A robot's wrist fork swings on a reducer at one side and on this part at the other. A gear shaft runs through its middle. Distances are along the bend axis, outward from the wrist centre.

- Wrist head: face at 46 mm, bore 52 mm across and 20 mm deep, with a 2.8 mm chamfer at its mouth that holds a 2 mm O-ring, five M5 threads at 38 mm radius, at 0, 60, 125, 235 and 300°. A 0.5 mm shim goes between.
- Fork cheek: from 58 to 74 mm. It holds a 50 × 72 × 12 mm ball bearing at 62 to 74 mm, and a 55 × 65 × 4 mm lip seal inside that.
- Gear shaft: two 15 × 32 × 9 mm ball bearings, at 30 to 39 mm and at 65 to 74 mm, with a spacer 20 mm across between them. It turns at 3,640 rpm.
- Radial load from the fork: up to 5 kN.
- Grease inside; 400 a year.

Everything here shares one axis, so one turned piece carries all the seats, and the fork and the gear shaft stay concentric. C45 is enough. The fork's 5 kN acts only 12 mm beyond the flange, and 60 N m on a 50 mm stub bored to 32 mm gives 6 MPa. The bearings set the sizes, not the stress.

From the outside in come a 50.01 mm journal for the fork's bearing, a 55 mm track for the seal, which is also that bearing's shoulder, and a 92 mm flange. The flange ends at 56 mm, 2 mm short of the cheek. Its screw heads are sunk for the same reason. A spigot 13.5 mm long takes the radial load, so the M5 screws only clamp. Past the shim and the O-ring's chamfer, 10.2 mm of it bear in the head's bore.

Inside, a 28 mm land separates the two 32 mm seats and locates the front bearing. The shim under the flange therefore moves the gear shaft, and sets its mesh.

The part in CadQuery (millimetres):

```python
"""Bend trunnion. The origin is the wrist centre, and outward is -Z."""

import math
import cadquery as cq

SHIM_T = 0.5  # nominal; each is picked at assembly, to set its mitres' backlash
PILOT_PLAY = 0.04
EDGE = 0.5  # a chamfer on each square outer corner


def polar(r, degrees):
    return r * math.cos(math.radians(degrees)), r * math.sin(math.radians(degrees))


SIDE_SEAL = (55, 65, 4)
HEAD_Y = 46
TRUNNION_SCREWS = [polar(38, a) for a in (0, 60, 125, 235, 300)]
SHOULDER = 30
SIDE_Y = 74

# half sections, as (radius, z) corners
SHAFT_BORE = [
    (16.005 + EDGE, -SHOULDER),
    (16.005, -SHOULDER - EDGE),
    (16.005, -39),
    (14 + EDGE, -39),
    (14, -39 - EDGE),
    (14, -65 + EDGE),
    (14 + EDGE, -65),
    (16.005, -65),
    (16.005, -SIDE_Y + EDGE),
    (16.005 + EDGE, -SIDE_Y),
]
BEND_TRUNNION = [
    (25.005 - EDGE, -SIDE_Y),
    (25.005, -SIDE_Y + EDGE),
    (25.005, -62),
    (SIDE_SEAL[0] / 2 - EDGE, -62),
    (SIDE_SEAL[0] / 2, -62 + EDGE),
    (SIDE_SEAL[0] / 2, -56),
    (46 - EDGE, -56),
    (46, -56 + EDGE),
    (46, -HEAD_Y - SHIM_T - EDGE),
    (46 - EDGE, -HEAD_Y - SHIM_T),
    (26 - PILOT_PLAY / 2, -HEAD_Y - SHIM_T),
    (26 - PILOT_PLAY / 2, -33),
    (23, -SHOULDER),
    *SHAFT_BORE,
]

part = cq.Workplane("XZ").polyline(BEND_TRUNNION).close().revolve(360, (0, 0), (0, 1))

screw_face = cq.Plane(origin=(0, 0, -56), xDir=(1, 0, 0), normal=(0, 0, -1))
result = (
    part.copyWorkplane(cq.Workplane(screw_face))
    .pushPoints(TRUNNION_SCREWS)
    .cboreHole(5.5, 10, 5.5)
)
```
